A floating brake caliper grips a lifting arm's level disc, and this part carries its air cylinder. Take the cylinder's axis as datum, x toward the disc's centre 118 mm away and y along the disc's motion. The cylinder stands on top, 75.5 square, with M8 threads at 56.5 square and a 16 mm rod going down; it pushes back with 1,760 N. The caliper's upright back plate, 80 wide, has its inner face at x = -40. Two guide sleeves of 20 outside diameter, each with an M10 screw through it, end under the part at x = -6, y = 79 and 113. A stop lug sweeps past at x = 40. One per machine, 40 a year.

The push acts 40 mm from the back plate, so the shelf bends there with 1,760 × 0.04 = 70 N m. In 8 mm plate over the 80 mm seam that is 70,400 / 853 = 83 MPa, without help from the sleeves. S235 is enough, laser-cut flat.

The front edge ends at x = 37.75, flush with the cylinder, which lets the lug pass with about 2 mm. The body is 100 mm wide.

To reach the sleeves, one side runs out as an ear to y = 125. It is 24 mm wide at the end, which gives 12 mm round each screw's centre, and slants back to the full depth at the back plate.

The holes are 24 mm for the rod, four of 9 mm for the cylinder and two of 11 mm for the sleeves' screws.

CAD program (build123d, mm):

```python
"""Slew brake shelf."""

from functools import cache
from build123d import *

CLEAR = {3: 3.4, 4: 4.5, 5: 5.5, 6: 6.6, 8: 9, 10: 11, 12: 13.5, 16: 17.5}
BRAKE_T = 8
SHELF_BACK = 40
SHELF_W = 100
COMPACT_W = 75.5
COMPACT_BOLTS = 56.5
COMPACT_ROD = 16
SLIDE_AT = (-6, 96)
SLIDES_APART = 34
SLIDE_EAR = 12
LOW = (Align.CENTER, Align.CENTER, Align.MIN)
UP = (0, 0, 1)


def cut(bores):
    """Sinks holes in the part being built. A blind hole ends in the drill's point, and a blind thread has some plain core under it."""
    for b in bores:
        core, deep = round(b.d - b.pitch - 0.3 * b.reamed, 1), b.depth + 3 * b.pitch
        mouth = Plane(b.at, z_dir=b.along)
        with Locations(mouth):
            Cylinder(b.d / 2, b.depth, align=LOW, mode=Mode.SUBTRACT)
            if b.sink:
                Cone(b.sink / 2, b.d / 2, (b.sink - b.d) / 2, align=LOW, mode=Mode.SUBTRACT)
            if b.blind and core < b.d - 0.1:
                Cylinder(core / 2, deep, align=LOW, mode=Mode.SUBTRACT)
        if b.blind:
            with Locations(mouth.offset(deep)):
                Cone(core / 2, 0, 0.3 * core, align=LOW, mode=Mode.SUBTRACT)


def corners(w, h):
    return [(x, y) for x in (-w / 2, w / 2) for y in (-h / 2, h / 2)]


def plate(outline, thickness, radius=0, holes=(), bores=()):
    """A flat piece: a polygon with round corners, cut holes (points, diameter) and drilled ones."""
    with BuildPart() as piece:
        with BuildSketch() as flat:
            if isinstance(outline, list):
                Polygon(*outline, align=None)
            elif isinstance(outline, tuple):
                Rectangle(*outline)
            else:
                Circle(outline / 2)
            if radius:
                fillet(flat.vertices(), radius)
            for points, d in holes:
                with Locations(*points):
                    Circle(d / 2, mode=Mode.SUBTRACT)
        extrude(amount=thickness, dir=UP)
        cut(bores)
    return piece.part


COMPACT_HOLES = corners(COMPACT_BOLTS, COMPACT_BOLTS)
SHELF_HOLES = [([(0, 0)], COMPACT_ROD + 8), (COMPACT_HOLES, CLEAR[8])]
SLIDES = [(SLIDE_AT[0], SLIDE_AT[1] + y) for y in (-SLIDES_APART / 2, SLIDES_APART / 2)]


def slide_ear(root):
    """The ear by which the caliper's shelf or guide reaches the sleeves, from y = root outward and back to the back plate."""
    x, end = SLIDE_AT[0], SLIDES[1][1] + SLIDE_EAR
    return [(x + SLIDE_EAR, root), (x + SLIDE_EAR, end), (x - SLIDE_EAR, end), (-SHELF_BACK, root)]


@cache
def make_slew_brake_shelf():  # it ends with the cylinder, so that the post's lug passes
    half, front = SHELF_W / 2, COMPACT_W / 2
    return plate([(-SHELF_BACK, -half), (front, -half), (front, half), *slide_ear(half)], BRAKE_T, 0, SHELF_HOLES + [(SLIDES, CLEAR[10])])


result = make_slew_brake_shelf()
```
